The torso of our laboratory robot arm is a cast box, open at the back, with 32 V electronics and a fuse inside. We need the part that closes it.

Take mid-width at the box's foot as datum. The rim is 100 wide and 103 high, with a 3 mm wall at the sides and top; at the foot it is open, down to the base. Its four corners are solid, 12.5 wide, at least 12 high and flush with the rim. In them lie four M3 threads, 8 deep, at x ±41.5, at heights 8 and 94.5. The base below runs 6 mm out beyond the rim; finish flush with it. In the base is a small recess, Ø5 × 0.8, at mid-width and 2 mm outside the rim.

Users take the part off to change the fuse, so it must find its place again by itself. It carries no load beyond handling, gets wiped with detergent, is in full view, and must not feed a flame. Quantity: 300 a year.

Visible, unloaded and near live electronics: a moulded shell in flame-retardant PC-ABS suits that, and it needs only a simple two-part mould. The wall is 2 mm with 1° of draft.

The shell is 6 mm deep, flush with the base, and its foot stays flat, 0.2 above it. The gate goes on that foot, where its stub disappears into the recess.

Each screw seat is a solid boss standing on the casting, 3 mm thick, so the screw squeezes plastic and doesn't bend the roof. M3 button heads, 1.65 high, end 1.35 below the surface.

Four tabs reach 2 mm into the box, 0.6 clear of its side walls, and locate the cover sideways before any screw is in, while the base carries it. That is too loose: the screws have only 0.2 of play in their 3.4 holes, so users may have to nudge the cover before they catch, and it doesn't yet find its place by itself. The tabs must move 0.4 outward, to 0.2 clear, and the holes grow to 3.6. Resting on the base, 0.2 low and at most 0.2 aside, the cover is then 0.28 off, and the screws have 0.3. The box's walls are cast, so the tabs get their last cut in the mould once the first castings are measured. Along the seam a band 1.5 high is set back 0.6, so a slight mismatch with the casting doesn't show.

The model, in build123d:

```python
"""Rear cover. The origin lies at mid-width in the plane of the rim, 206 above the box's foot; y runs up, and z outward."""

import math
from dataclasses import dataclass
from build123d import *

SHOULDER_Z = 313
UPPER_L = 260
SHOULDER_R = 50
ELBOW_R = 36
CLEARANCE = {1.6: 1.8, 2: 2.4, 2.5: 2.9, 3: 3.4, 4: 4.5, 5: 5.5}
DRILL_POINT = 0.3  # height of a 118 degree point, in diameters
SADDLE_H = 107
WALL = 3
EDGE_R = 3
UPPER_T = 38.5
BOX_H = 103
TORSO_FOOT = SADDLE_H - SHOULDER_Z
BOX_TOP = TORSO_FOOT + BOX_H
REAR_SCREWS = [(x, y) for x in (-41.5, 41.5) for y in (TORSO_FOOT + 8, BOX_TOP - 8.5)]
UPPER_SCREWS = [(0, 58), (0, 213)]
UPPER_BOARD_Y = 172
UPPER_CLIPS = ((-28, 61, 13.3, 0), (-15, 132, 7, 215), (-24, 213, 36.5, 0), (21, 100, 28.5, 0), (21, 122, 17.5, 0))  # bus in (two), bus out, motor lead, reader lead
UPPER_PLUGS, UPPER_PLUG_Z = (163, 238), 23
COVER_H, COVER_WALL, COVER_R, DRAFT = 6, 2, 4, 1
BAND_H, BAND_IN = 1.5, 0.6  # the narrow band along each seam
SCREW_WELL_D, SCREW_SEAT, COVER_BOSS_R = 8.6, 3, 5.8
HOUSING_H, HOUSING_TOP, HOUSING_R = 104.5, 43, 6.5  # motor housing on the upper arm's cover
HOUSING_SCREWS = ((-19, -33), (19, -33))
BEARING_Z = 0.5
LID_T = 1.8
GUARD_A = 20
GUARD_EARS = [(x, 0) for x in (-22.5, 22.5)]
CODE_W = 8
BELT_PITCH = 3
BELT_MID = 8
MOTOR_TEETH, JOINT_TEETH = 18, 36


def pitch_radius(teeth):
    return teeth * BELT_PITCH / (2 * math.pi)


def circle_of(count, diameter, first=0):
    return [(diameter / 2 * math.cos(a), diameter / 2 * math.sin(a)) for a in (math.radians(first + 360 * k / count) for k in range(count))]


def corners_of(x, y, about=(0, 0)):
    return [(about[0] + i * x, about[1] + k * y) for i, k in ((-1, -1), (1, -1), (1, 1), (-1, 1))]


@dataclass(frozen=True)
class Plate:
    """A slotted motor plate."""

    w: float
    h: float
    t: float
    slots: tuple
    to_belt: float
    tapped: tuple = ()


@dataclass(frozen=True)
class Joint:
    """One size of pitch joint. z runs from the closed face of the link that carries it into that link."""

    end_r: float
    bearing: tuple  # crossed roller bearing: bore, outside, width
    spline_d: float
    spline_w: float
    spline_pcd: float
    spline_count: int
    spline_screw: float
    cup_d: float
    set_h: float  # of the strain wave set
    hub_pcd: float
    hub_m: float
    hub_tap: float  # depth of the hub's threads, about two diameters
    link_screw: float
    cup_screw: float
    o_ring: float
    ratio: int
    belt_teeth: int
    plate: Plate

    bearing_top = property(lambda j: BEARING_Z + j.bearing[2])
    lip_d = property(lambda j: j.bearing[1] - 5)
    flange_d = property(lambda j: j.lip_d - 1)
    step_d = property(lambda j: j.bearing[0] + 6)
    top = property(lambda j: j.bearing_top + j.set_h)
    spline_z = property(lambda j: j.top - j.spline_w)
    barrel_h = property(lambda j: j.spline_z + 3)
    spline_tap = property(lambda j: j.spline_screw - j.set_h - LID_T + 0.8)
    spline_holes = property(lambda j: circle_of(j.spline_count, j.spline_pcd))
    link_holes = property(lambda j: circle_of(6, j.hub_pcd))
    cup_holes = property(lambda j: circle_of(6, j.hub_pcd, 30))
    dowel = property(lambda j: (0, j.bearing[0] / 2 + 2.5))
    code_r = property(lambda j: j.end_r - EDGE_R - CODE_W / 2)
    pilot_r = property(lambda j: j.code_r - CODE_W / 2)
    belt_z = property(lambda j: j.top + BELT_MID)

    @property
    def centres(self):
        """Distance between the pulleys at which the belt is taut."""
        straight = (self.belt_teeth - (MOTOR_TEETH + JOINT_TEETH) / 2) * BELT_PITCH / 2
        return (straight + math.sqrt(straight**2 - 2 * (pitch_radius(JOINT_TEETH) - pitch_radius(MOTOR_TEETH)) ** 2)) / 2


MOTOR_PLATE = Plate(76, 50, 3, (32, 15), 5.5)
SHOULDER = Joint(SHOULDER_R, (30, 55, 10), 70, 6, 62, 12, 22, 50.8, 14, 22, 4, 8.2, 14, 10, 54, 80, 130, MOTOR_PLATE)
ELBOW = Joint(ELBOW_R, (25, 41, 8), 60, 5, 54, 8, 20, 43.2, 12.5, 18, 3, 6, 12, 8, 46, 80, 200, MOTOR_PLATE)
ELBOW_MOTOR_Y = UPPER_L - ELBOW.centres
ELBOW_POST_H = ELBOW.belt_z + MOTOR_PLATE.to_belt
DOWN, UP = (Align.CENTER, Align.CENTER, Align.MAX), (Align.CENTER, Align.CENTER, Align.MIN)


def level(z):
    return Plane.XY.offset(z)


def carried(frame, at):
    """Where a point of a frame's plane lies."""
    return tuple((frame * Pos(*at)).position)[:2]


def holes(face, points, d, depth, pointed=False):
    with Locations(face), Locations(*points):
        Cylinder(d / 2, depth, align=DOWN, mode=Mode.SUBTRACT)
        if pointed:
            with Locations((0, 0, -depth)):
                Cone(0, d / 2, DRILL_POINT * d, align=DOWN, mode=Mode.SUBTRACT)


def link_outline(r1, r2, length):
    lean = math.asin((r1 - r2) / length)
    a, b = (r1 * math.cos(lean), r1 * math.sin(lean)), (r2 * math.cos(lean), length + r2 * math.sin(lean))
    with BuildSketch() as outline:
        with BuildLine():
            Line(a, b)
            ThreePointArc(b, (0, length + r2), (-b[0], b[1]))
            Line((-b[0], b[1]), (-a[0], a[1]))
            ThreePointArc((-a[0], a[1]), (0, -r1), a)
        make_face()
    return outline.sketch


def link_side(r1, r2, length, side, along, z):
    """The narrow face of a link at a station along it, looking outward."""
    lean = math.asin((r1 - r2) / length)
    out = Vector(side * math.cos(lean), math.sin(lean), 0)
    return Plane(origin=out * r1 + Vector(-side * math.sin(lean), math.cos(lean), 0) * along + Vector(0, 0, z), x_dir=(0, 0, 1), z_dir=out)


def box_outline(half, foot, top, r):
    with BuildSketch() as outline:
        Polygon((-half, foot), (half, foot), (half, top), (-half, top), align=None)
        fillet(outline.vertices().group_by(Axis.Y)[-1], r)
    return outline.sketch


def prism(outline, z0, z1, rounded=0, at_top=False, taper=0, skip_foot=False):
    """An outline drawn from z0 to z1, with the edge of one end rounded."""
    with BuildPart() as body:
        extrude(level(z0) * outline, z1 - z0, dir=(0, 0, 1), taper=taper)
        if rounded:
            rim = body.edges().group_by(Axis.Z)[-1 if at_top else 0]
            fillet(rim.sort_by(Axis.Y)[1:] if skip_foot else rim, rounded)
    return body.part


@dataclass(frozen=True)
class Link:
    """A cast arm link: it hangs on the hub of one joint, and carries the next with its motor and board."""

    before: Joint
    joint: Joint
    length: float
    depth: float
    screws: tuple
    motor_y: float
    motor_post_h: float
    board_y: float
    clips: tuple
    plug_side: int
    plug_stations: tuple
    plug_z: float
    housing_posts: tuple = ()
    arm_posts: tuple = ()
    guard_holes: tuple = ()

    def outline(self, inset=0):
        return link_outline(self.before.end_r - inset, self.joint.end_r - inset, self.length)

    def side(self, way, along, z):
        return link_side(self.before.end_r, self.joint.end_r, self.length, way, along, z)

    plugs = property(lambda k: [k.side(k.plug_side, s, k.plug_z) for s in k.plug_stations])
    spline_holes = property(lambda k: [(x, k.length + y) for x, y in k.joint.spline_holes])
    barrel_r = property(lambda k: k.joint.end_r - 1.5)


GUARD_HOLES = tuple(carried(Rot(0, 0, GUARD_A), ear) for ear in GUARD_EARS)
UPPER_ARM = Link(SHOULDER, ELBOW, UPPER_L, UPPER_T, tuple(UPPER_SCREWS), ELBOW_MOTOR_Y, ELBOW_POST_H, UPPER_BOARD_Y, UPPER_CLIPS, -1, UPPER_PLUGS, UPPER_PLUG_Z, HOUSING_SCREWS, guard_holes=GUARD_HOLES)


def cover_shape(outline, inset=0, flat_foot=False):
    """The outside of a cover or, inset by its wall, the room under it."""
    return prism(outline(inset), -1 if inset else BAND_H, COVER_H - inset, COVER_R - inset, at_top=True, taper=DRAFT, skip_foot=flat_foot)


def housing_outline(inset=0):
    with BuildSketch() as outline:
        add(UPPER_ARM.outline(inset))
        with Locations((0, HOUSING_TOP - inset)):
            Rectangle(3 * SHOULDER_R, 2 * UPPER_L, align=(Align.CENTER, Align.MIN), mode=Mode.SUBTRACT)
        fillet(outline.vertices().group_by(Axis.Y)[-1], HOUSING_R - inset)
    return outline.sketch


def housing_shape(inset=0):
    return prism(housing_outline(inset), -1 if inset else BAND_H, HOUSING_H - inset, COVER_R - inset, at_top=True, taper=DRAFT)


def screw_wells(top, screws):
    with Locations(level(top - COVER_H + SCREW_SEAT)), Locations(*screws):
        Cone(SCREW_WELL_D / 2 - 0.1, SCREW_WELL_D / 2, COVER_H - SCREW_SEAT, align=UP, mode=Mode.SUBTRACT)
    holes(level(top), screws, CLEARANCE[3], COVER_H)


TAB_IN = WALL + 2  # with the tabs' draft, 0.6 clear of the cast wall


def rear_cover_outline(inset=0):
    return box_outline(SHOULDER_R - inset, TORSO_FOOT + 0.2 + inset, BOX_TOP - inset, COVER_R + 0.5 - inset)


outline = rear_cover_outline
screws = REAR_SCREWS
tabs = corners_of(SHOULDER_R - TAB_IN, 22, (0, TORSO_FOOT + BOX_H / 2))
flat_foot = True
housing = False

with BuildPart() as shell:
    add(cover_shape(outline, 0, flat_foot))
    add(prism(outline(BAND_IN), 0, BAND_H))
    if housing:
        add(housing_shape())
        add(housing_shape(COVER_WALL), mode=Mode.SUBTRACT)
    add(cover_shape(outline, COVER_WALL, flat_foot), mode=Mode.SUBTRACT)
    roof = COVER_H - COVER_WALL + 0.5
    with BuildSketch(level(roof)):
        with Locations(*screws):
            Circle(COVER_BOSS_R)
        for x, y in screws:  # a seat beside a wall is joined to it
            for dx, dy in circle_of(4, 2 * COVER_BOSS_R):
                if not outline(COVER_WALL).face().is_inside((x + 1.3 * dx, y + 1.3 * dy)):
                    with Locations((x + dx, y + dy)):
                        Rectangle(COVER_BOSS_R, COVER_BOSS_R)
        add(outline(COVER_WALL - 0.6), mode=Mode.INTERSECT)
    extrude(amount=-roof, taper=DRAFT)
    screw_wells(COVER_H, screws)
    if housing:
        with BuildSketch(level(HOUSING_H - COVER_H + roof)), Locations(*HOUSING_SCREWS):
            Circle(COVER_BOSS_R)
        extrude(amount=-roof, taper=DRAFT)
        screw_wells(HOUSING_H, HOUSING_SCREWS)
    with BuildSketch(level(roof)), Locations(*tabs):
        Rectangle(3, 1.4)
    extrude(amount=-roof - 2, taper=1)

result = shell.part
```
